Background: the front window of an outdoor light's middle head, over white LEDs and a reflector. Datum: centre of the head.
- The black PC-ABS housing has a recess 99.6 × 69.6 mm with 6.3 mm corners, 1.5 mm deep, and a ledge 1.5 mm wide all round to carry this part. Nothing may stand above the rim.
- The reflector ends 0.3 mm below the ledge, save for four ABS pips 0.6 mm high at x ±44.5, y ±18. These reach 0.3 mm above the ledge, and are to melt down under this part and hold the reflector and the LED board tight.
- A sensor surround is bonded in at y 14.5. Its collar is 28.8 mm across and reaches 1.4 mm deep, with a key 3 mm wide standing out 1.5 mm at the top.
- The joint to the housing must keep out splashes (IP44) for the life of the light, through frost and sun, and should add no fasteners.
- 100,000 a year, at low cost.

A clear plate that must join PC-ABS for good points to polycarbonate, which welds to it by ultrasound. That seals the whole edge in one stroke, with neither gasket nor screws. The same stroke melts the reflector's pips under the cover. The grade must be UV-stabilised, as plain polycarbonate yellows and turns brittle in the sun.

The cover is 99 × 69 × 1.5 mm, injection moulded in a polished tool. It lies flush with the rim, with about 0.3 mm of play round its edge. Underneath, a pointed ridge 0.35 mm high runs all round, 2.7 mm in from the head's outline, over the ledge. It melts first and makes the weld.

The lower edge takes the gate, and stands back another 0.25 mm so that the gate's vestige clears the rim. The rounded corners there still locate the cover.

The sensor opening is 29 mm across with a matching key slot, 0.1 mm larger than the collar on every side. That leaves a thin gap for adhesive, and the surround can go in only one way round.

The model, in OpenSCAD:

```openscad
// Centre cover. x and y run from the head's centre, y up; z = 0 is the housing's back, 10 mm behind the rim.

$fn = 96;

DRAFT = 1;
CENTRE = [103, 73]; // width, height
DEPTH = 10;
CORNER = 8;
COVER_T = 1.5;
LEDGE_Z = DEPTH - COVER_T;
COVER_IN = 2;
WELD_IN = 2.7; // energy director under the cover
WELD_H = 0.35;
GATE_FLAT = 0.25; // a cover's gated edge stands back so far between its corners, so that the vestige clears the rim
SENSOR_Y = 14.5;
COLLAR_D = 28.8;
COLLAR_KEY = 3;
eps = 0.01;

// The face of the head from z0 to z1, so far in from its edge at the ledge and further in by lean per mm of height.
module outline(inset, lean, z0, z1) {
    hull()
        for (x = [-1, 1], y = [-1, 1])
            translate([x * (CENTRE[0] / 2 - CORNER), y * (CENTRE[1] / 2 - CORNER), z0])
                cylinder(
                    h = z1 - z0,
                    r1 = CORNER - inset - lean * (z0 - LEDGE_Z),
                    r2 = CORNER - inset - lean * (z1 - LEDGE_Z)
                );
}

module director() {
    flank = (WELD_H - 0.05) / WELD_H;
    difference() {
        // melts into the ledge
        outline(WELD_IN - WELD_H, -flank, LEDGE_Z - WELD_H, LEDGE_Z + eps);
        outline(WELD_IN + WELD_H, flank, LEDGE_Z - WELD_H - eps, LEDGE_Z + 2 * eps);
    }
}

// the gated edge is the centre cover's lower edge
module gate() {
    gate_y = -(CENTRE[1] / 2 - COVER_IN - GATE_FLAT);
    lean = tan(2 * DRAFT);
    rotate([90, 0, 90])
        linear_extrude(CENTRE[0], center = true)
            polygon([
                [gate_y - COVER_IN, LEDGE_Z - eps],
                [gate_y - lean * eps, LEDGE_Z - eps],
                [gate_y + lean * (COVER_T + eps), DEPTH + eps],
                [gate_y - COVER_IN, DEPTH + eps]
            ]);
}

module pane() {
    difference() {
        union() {
            director();
            outline(COVER_IN, tan(2 * DRAFT), LEDGE_Z, DEPTH);
        }
        gate();
    }
}

// the surround's collar and its key
module collar(play) {
    translate([0, SENSOR_Y, LEDGE_Z - eps])
        linear_extrude(COVER_T + 2 * eps) {
            circle(COLLAR_D / 2 + play, $fn = 192);
            translate([0, COLLAR_D / 2])
                offset(r = 0.5)
                    offset(delta = -0.5)
                        square(COLLAR_KEY + 2 * play, center = true);
        }
}

difference() {
    pane();
    collar(0.1);
}
```
